A robot link is a tray with a metal frame inside. Design its lid, which sees only knocks and drips and lifts straight off.

Datum: front joint axis; z up, link along −y.
- Tray opening: x ±26.5 back to y −84; ahead of y −26.3, x −24.5 to 23. Ahead of y −40 a slot in the left wall, open above, reaches out to x −27.1. In it stands the cable pivot's arm, its top at z 5.3; from y −27.6 a 3.1 mm radius leads up into an upright step at y −24.5, z 10 high.
- Screw holes: from below, in posts topped at z 1.5, x −23, y −50 to −80 every 10; right wall, z 4.2, y −54.5 to −80 every 8.5; left wall, y −45.2, z 8.8.
- Inside: worm wheel, 18.8 across, centre y −33.75, z 4.14, x −13.8 to −10.8; the frame's deck, top at z 5.4, x −11.5 to 17, y −43.1 to −75.7.
- Standing through: plate edge, x 17.6 to 20.6, ahead of y −41; service cap, 17 × 9, at y −58; the next bracket, x −14 to 12.7, its narrow tip at y −68; through the front, the idler gear, 14 across, centre y −22.83, z 2.8, x 13 to 17.5.
- Indicator lamp below x 19.5, y −65.
- A 45 mm wheel turns on the datum axis, x −7.5 to 8.7.

Stay below z 17. Forty a year.

The frame takes the loads, so the lid is printed in resin, with its inside on the supports, and painted. The skin clears the frame's deck by only 0.1 mm, so the supports' stubs are sanded flush there, until the left rail sits on its posts.

Most of it is a flat skin with 0.25 mm of gap to the tray, 2 mm thick with its top at z 7.5, and 1.6 mm thick at the rear. Over the drive it rises in a hump to z 16. The ceiling there is at 14.2, 0.7 mm above the worm wheel. The hump's front stands at y −23.1, 0.6 mm from the road wheel; beside that wheel it bulges forward to −21.6, which keeps 2 mm of wall in front of the worm wheel.

Rails under both long edges reach down to z 1.5. The left one sits on the posts and takes their screws; the right one takes the screws through the wall. Both have pilot holes for thread-forming screws, and a small boss takes the ninth. The right rail ends at x 26.25 and this boss at x −26.25, with the skin's 0.25 mm of gap. Only 0.02 mm short of the tray's walls, they would jam the lid, for print and paint more than take that up. The lid's lower front edge over the cable pivot's arm, at y −26.55, z 5.5, has a 1 mm chamfer. Left sharp, it would clear the arm's radius by only 0.02 mm, and could keep the left rail off its posts; the chamfer leaves 0.2 mm, as over the rest of the arm.

One opening serves cap and bracket: 18 mm wide at the cap, 27.8 mm at the bracket. A 3.4 mm slot passes the plate, and a 3.4 × 5 mm window shows the lamp. Beside the slot, a notch in the hump's front, up to z 10.4, passes the idler.

CAD program (CadQuery, mm):

```python
"""Link cover."""

import math
import cadquery as cq

HALF_W, HALF_H, WALL = 28.5, 16, 2  # the link's section
BAY_W = HALF_W - WALL
FORK_X = (-24.5, 23)  # inner faces of the cheeks
FORK_Y = -23.1
CHEEK_ROOT = -26.3
FRONT_WALL_X = 11.3
LINK_END, LINK_TOP, LINK_CHEEK_R, LINK_STEP_Y, LINK_STEP = -86, 7.5, 11.5, -66, 0.4
HUMP_X, HUMP_END = (-26, 23.5), -49
COVER_Z, COVER_GAP = LINK_TOP - WALL, 0.25
RAIL_Z, RAIL_X = 1.5, 20.5
FLANK_SCREWS_Y, FLANK_SCREW_Z = [-54.5 - 8.5 * i for i in range(4)], 4.2
BELLY_HOLES_Y, BELLY_HOLE_X = [-40 - 10 * i for i in range(5)], -23
NOSE_X, NOSE_Y = (-14.6, 13.2), -74.5  # opening for the bracket
LED_WINDOW = (19.5, -65)
CHEEK_SCREW = (-45.2, 8.8)
MODULE = 0.5
JOINT_TEETH = 66
IDLER_TEETH, PINION_TEETH, WORM_WHEEL_TEETH = 26, 18, 36
TRAIN_ANGLE = 7  # the line of joint gear, idler and pinion rises so much
IDLER_R = MODULE * (JOINT_TEETH + IDLER_TEETH) / 2
SPRING_R = IDLER_R + MODULE * (IDLER_TEETH + PINION_TEETH) / 2
IDLER_AT, SPRING_AT = [(-r * math.cos(math.radians(TRAIN_ANGLE)), r * math.sin(math.radians(TRAIN_ANGLE))) for r in (IDLER_R, SPRING_R)]
WORM_X = -12.5
PLATE_X = (17.6, 20.6, FORK_X[1])
PLATE_Y = (-41, -26, -17.8)
PIVOT_X = (-27, -24.4)
BAR_Y = (-39.7, -24.5)
PILOT_D, SMALL_PILOT_D = 1.6, 1.3  # for 1.9 and 1.6 thread-forming screws in resin


def outline(*corners):
    """A sketch through corners (u, v) or (u, v, radius)."""
    points = [c[:2] for c in corners]
    sketch = cq.Sketch().polygon(points + points[:1])
    for u, v, radius in (c for c in corners if len(c) == 3):
        sketch = sketch.reset().vertices(cq.selectors.NearestToPointSelector((u, v, 0))).fillet(radius)
    return sketch.reset()


def block(xs, ys, zs):
    """A box between two values of each axis."""
    size = [b - a for a, b in (xs, ys, zs)]
    return cq.Workplane().box(*size, centered=False).translate((xs[0], ys[0], zs[0]))


def across(x):
    """A workplane at x, with y and z as its axes."""
    return cq.Workplane("YZ", origin=(x, 0, 0))


def hump(wall=0):
    """The bulge over the bend drive; with wall, the room in it."""
    top, rear = HALF_H - wall, HUMP_END + wall
    front = BAR_Y[1] + 0.15 if wall else FORK_Y
    left, right = HUMP_X[0] + 0.75 * wall, HUMP_X[1] - 0.75 * wall
    profile = outline((front, 0), (front, top, 7.5 - wall), (rear + 2, top, 7 - wall), (rear - 1, LINK_TOP - 1), (rear - 1, 0))
    body = across(left).placeSketch(profile).extrude(right - left)
    if not wall:
        body = (
            body.faces("<X or >X").edges()
            .filter(lambda e: e.Center().z > LINK_TOP + 1 or e.Center().y > front - 0.1)
            .fillet(3.4)
        )
    return body


# the link's upper skin
low = LINK_TOP - LINK_STEP
skin = across(0).placeSketch(
    outline(
        (FORK_Y, 0), (FORK_Y, LINK_TOP), (FORK_Y - 3, LINK_TOP), (FORK_Y - 3, LINK_CHEEK_R),
        (HUMP_END + 4, LINK_CHEEK_R, 5), (HUMP_END - 1.5, LINK_TOP, 3),
        (LINK_STEP_Y, LINK_TOP), (LINK_STEP_Y, low), (LINK_END, low), (LINK_END, 0),
    )
).extrude(BAY_W, both=True)

# blend behind the hump
blend = across(HUMP_X[0] + 2).placeSketch(
    outline(
        (HUMP_END + 1, LINK_TOP - 1), (HUMP_END + 1, LINK_TOP + 4), (HUMP_END - 0.6, LINK_TOP, 4),
        (HUMP_END - 5, LINK_TOP), (HUMP_END - 5, LINK_TOP - 1),
    )
).extrude(HUMP_X[1] - HUMP_X[0] - 4)

# over the worm wheel
bulge = (
    block((FORK_X[0], WORM_X + 3.5), (FORK_Y - 2, FORK_Y + 1.5), (-6, 9))
    .edges("|Y and >X").fillet(4)
    .faces(">Y").edges("not <X").fillet(1.4)
)

# room for the bend drive
worm_wheel_room = (
    cq.Workplane("YZ", origin=(WORM_X - 3, *SPRING_AT))
    .circle((MODULE * WORM_WHEEL_TEETH + 2.2) / 2)
    .extrude(5.3)
)
idler_room = (
    cq.Workplane("YZ", origin=(FRONT_WALL_X, *IDLER_AT))
    .circle((MODULE * IDLER_TEETH + 2.2) / 2)
    .extrude(PLATE_X[0] - FRONT_WALL_X)
)
# The slot through which the gear plate's edge shows.
plate_slot = block((PLATE_X[0] - 0.2, PLATE_X[1] + 0.2), (PLATE_Y[0] - 0.3, 0), (0, HALF_H + 1))

skin = (
    skin.union(hump())
    .union(blend)
    .union(bulge)
    .cut(hump(WALL - 0.2))
    .cut(worm_wheel_room)
    .cut(idler_room)
    .cut(plate_slot)
    .cut(block((PLATE_X[0], FORK_X[1]), (CHEEK_ROOT, 0), (0, HALF_H)))
)

w, left, right = BAY_W - COVER_GAP, FORK_X[0] + COVER_GAP, FORK_X[1] - COVER_GAP
end, root = LINK_END + WALL + COVER_GAP, CHEEK_ROOT - COVER_GAP
cover_plan = (
    cq.Workplane(origin=(0, 0, COVER_Z))
    .polyline([(-w, end), (w, end), (w, root), (right, root), (right, 0), (left, 0), (left, root), (-w, root)])
    .close()
    .extrude(HALF_H + 1 - COVER_Z)
)

rail_y = (end, HUMP_END + 2)
cover = (
    skin.intersect(cover_plan)
    .cut(block((PLATE_X[1], HALF_W), (CHEEK_ROOT - 1, 0), (0, HALF_H + 1)))
    .union(block((-w, -RAIL_X), rail_y, (RAIL_Z, COVER_Z + 0.1)))
)

# over the cable pivot's arm
cover = cover.union(
    block((PIVOT_X[0] + 0.15, HUMP_X[0]), (BAR_Y[0], root), (COVER_Z, LINK_CHEEK_R))
).union(
    block((PIVOT_X[0] + 0.15, FORK_X[0] + 0.5), (CHEEK_ROOT - 1, BAR_Y[1] - COVER_GAP), (LINK_TOP + 1.1, LINK_CHEEK_R))
)

# clears the arm's radius
cover = cover.cut(
    across(PIVOT_X[0])
    .polyline([(root, COVER_Z), (root - 1, COVER_Z), (root, COVER_Z + 1)])
    .close()
    .extrude(PIVOT_X[1] - PIVOT_X[0])
)

cover = (
    cover.union(across(-w).center(*CHEEK_SCREW).circle(4.4 / 2).extrude(w - RAIL_X - 1.5))
    .cut(across(-BAY_W).center(*CHEEK_SCREW).circle(PILOT_D / 2).extrude(BAY_W - RAIL_X - 1.5))
    .union(block((RAIL_X + 1, w), rail_y, (RAIL_Z, COVER_Z + 0.1)))
)

opening = (
    cq.Workplane()
    .polyline([
        (-9, -53), (9, -53), (9, -70), (NOSE_X[1], NOSE_Y),
        (NOSE_X[1], LINK_END), (NOSE_X[0], LINK_END), (NOSE_X[0], NOSE_Y), (-9, -70),
    ])
    .close()
    .extrude(HALF_H)
    .edges("|Z and >Y").fillet(1.5)
)
led_window = block(
    (LED_WINDOW[0] - 1.7, LED_WINDOW[0] + 1.7), (LED_WINDOW[1] - 2.5, LED_WINDOW[1] + 2.5), (0, HALF_H)
)
belly_holes = (
    cq.Workplane(origin=(0, 0, RAIL_Z))
    .pushPoints([(BELLY_HOLE_X, y) for y in BELLY_HOLES_Y[1:]])
    .circle(PILOT_D / 2)
    .extrude(COVER_Z + 0.6 - RAIL_Z)
)
flank_holes = (
    across(RAIL_X + 1)
    .pushPoints([(y, FLANK_SCREW_Z) for y in FLANK_SCREWS_Y])
    .circle(SMALL_PILOT_D / 2)
    .extrude(BAY_W - RAIL_X - 1)
)
top_hole = cq.Workplane(origin=(24.6, -40, 8.5)).circle(2.4 / 2).extrude(HALF_H - 8.5)

result = cover.cut(opening).cut(led_window).cut(belly_holes).cut(flank_holes).cut(top_hole)
```
